Inside an underwater glider, a rod along the hull's axis pulls the front end cap shut against an inner frame plate. Distances run forward from the plate's front face.

- Tension: 2 kN.
- The plate with its boss is 25 mm thick and has an 8.4 mm hole. The rod must neither slide nor turn in it, and its position must be adjustable.
- An M5 screw comes in through the end cap; its tip reaches 442 mm. The cap's inner face is at 466 mm, and the rod must not touch it.
- On the way the rod passes a sleeve of 8.3 mm bore, from 394 to 410 mm.
- Dry air, with some salt when the hull is opened.
- 30 a year.

The 8.3 mm sleeve limits the rod to 8 mm, so the question is whether 8 mm carries 2 kN once its end is tapped for the M5 screw. The ring of metal left there is π/4 × (8² − 5²) = 30.6 mm², which gives 65 MPa: no strain for 316 stainless, which also stands the salt air.

The rod is cut from plain 8 mm stock, 498 mm long. It reaches 10 mm behind the boss, enough for a nut there; an M8 thread at this end takes one nut on each side of the plate, which fixes the rod, locks it against turning and sets its position. The front end stops at 463 mm, 3 mm short of the cap, so the cap seats on the hull and not on the rod. The M5 thread is 23 mm deep, for the 21 mm that the screw enters.

The model, in CadQuery:

```python
"""Tie rod. z runs forward from its rear end, which lies 35 mm behind the plate's front face."""

from math import radians, tan
import cadquery as cq

FORE_FACE_X = 1858
TIE_X = 1365
TIE_RIB = 20
TIE_ROD_D = 8
TIE_ROD_X = TIE_X - TIE_RIB - 10
TIE_ROD_END = FORE_FACE_X - 25
COARSE = {2: 0.4, 3: 0.5, 4: 0.7, 5: 0.8, 6: 1, 8: 1.25}


def tapped(size, thread):
    """A tapped hole, drilled past its thread. Depths are to the drill's tip."""
    pitch = COARSE[size]
    core = round(size - pitch + 0.01, 1)
    depth = round(thread + 1.7 * pitch + 0.3 * core, 1)
    return (
        cq.Workplane("XZ")
        .polyline([
            (0, 0),
            (size / 2, 0),
            (size / 2, -thread),
            (core / 2, -thread),
            (core / 2, -depth + core / 2 / tan(radians(59))),
            (0, -depth),
        ])
        .close()
        .revolve(360, (0, 0), (0, 1))
    )


TIE_ROD_L = TIE_ROD_END - TIE_ROD_X
TIE_ROD_HOLE = tapped(5, 23).translate((0, 0, TIE_ROD_L))

tie = cq.Workplane("XY").circle(TIE_ROD_D / 2).extrude(TIE_ROD_L).cut(TIE_ROD_HOLE)

result = tie
```
